Between a toy quadcopter's rotor shaft and its propeller sits a small coupling, which must pass 6.9 mN·m and let the owner change the propeller with one screw. With the upper bearing bush's top face as datum, the shaft stands 2.9 mm proud, 1.3 mm across with a 0.1 mm chamfer at its end, and knurled to 1.45 at most; the propeller has a hexagonal socket, 3.38 mm across flats at its closed end 6.6 mm up and widening downward by 0.55 degrees a side, and a 1.4 x 4 mm tapping screw comes through it from above, its head 7.5 mm up. At rest the coupling lies on the bush and carries the rotor's weight; the product needs 200,000 a year.

The torque should not go through the screw, since one direction of rotation would loosen it. The outside is therefore a hexagon that fills the propeller's socket with about 0.06 mm a side and the same taper. The screw only holds the propeller on.

I mould it in PA6, which takes both a press fit and a self-formed thread. The lower bore is 1.24 mm and grips the shaft's knurl. It ends in a shoulder 2.9 mm up. Above that a 1.1 mm bore runs out through the top for the screw, whose point stops 0.6 mm short of the shaft. The shoulder is only 0.07 mm wide and meets nothing but the chamfer on the shaft's end, so it can't be trusted to stop the shaft. The coupling must be pressed on in a fixture from whose face 2.9 mm of shaft stands up, until its foot meets that face.

A part this small has nowhere out of the way for its gate. One corner of the hexagon is cut back to 1.35 mm from the axis and the gate sits there, so its stub stays clear of the socket. The top edges are chamfered to find the propeller.

CAD program (FreeCAD, mm):

```python
"""Propeller seat. The hexagon turns the propeller; the screw, tight in the thread that it forms, only keeps it on.

The upper bush's top face, on which the seat lies, is at z = 55.9.
"""

import math
import FreeCAD as App
import Part
from FreeCAD import Vector

DRAFT = 0.6
LEAD_IN = 0.3
PILOT = 1.1
SHAFT_TOP = 58.8
KNURL_BORE = 1.24
BUSH_PROUD = 0.2
SEAT_AF, SEAT_TOP = 3.3, 62.5
GATE_FLAT = 1.35  # from the seat's axis: one corner of the hexagon is cut back, so that the gate's stub clears the propeller
TUBE_TOP = 55.7


def funnel(d, z, way):
    """The lead-in of a bore whose mouth at z looks up (1) or down (-1)."""
    return Part.makeCone(d / 2 + LEAD_IN, d / 2 - 0.1, LEAD_IN + 0.1, Vector(0, 0, z), Vector(0, 0, -way))


def rib(x0, x1, y0, y1, z0, z1, draft=DRAFT):
    """A rib or block with these sides at z1, which widens toward z0."""
    grow = abs(z1 - z0) * math.tan(math.radians(draft))
    rings = []
    for g, z in ((grow, z0), (0, z1)):
        points = [Vector(x0 - g, y0 - g, z), Vector(x1 + g, y0 - g, z), Vector(x1 + g, y1 + g, z), Vector(x0 - g, y1 + g, z)]
        rings.append(Part.makePolygon(points + points[:1]))
    return Part.makeLoft(rings, True, True)


def hexagon(apothem, z):
    """The corners of a hexagon at z, the first on +x."""
    r = apothem / math.cos(math.radians(30))
    return [Vector(r * math.cos(math.radians(a)), r * math.sin(math.radians(a)), z) for a in range(0, 360, 60)]


bottom = TUBE_TOP + BUSH_PROUD
apothem = SEAT_AF / 2 + 0.04
low = hexagon(apothem, bottom)
high = hexagon(apothem - (SEAT_TOP - bottom) * math.tan(math.radians(0.55)), SEAT_TOP)
outlines = [low[::-1], high]
for i in range(6):
    j = (i + 1) % 6
    outlines.append([low[i], low[j], high[j], high[i]])
faces = [Part.Face(Part.makePolygon(points + points[:1])) for points in outlines]
seat = Part.Solid(Part.Shell(faces))

seat = seat.cut(rib(-2, 2, GATE_FLAT, 3, SEAT_TOP + 1, bottom))
top_edges = [e for e in seat.Edges if all(abs(v.Z - SEAT_TOP) < 0.001 for v in e.Vertexes)]
seat = seat.makeChamfer(0.25, top_edges)

knurl_bore = Part.makeCylinder(KNURL_BORE / 2, SHAFT_TOP - bottom, Vector(0, 0, bottom))
pilot = Part.makeCylinder(PILOT / 2, SEAT_TOP - bottom, Vector(0, 0, bottom))
for tool in (knurl_bore, pilot, funnel(KNURL_BORE - 0.2, bottom, -1)):
    seat = seat.cut(tool)

result = seat
Part.show(result)
```
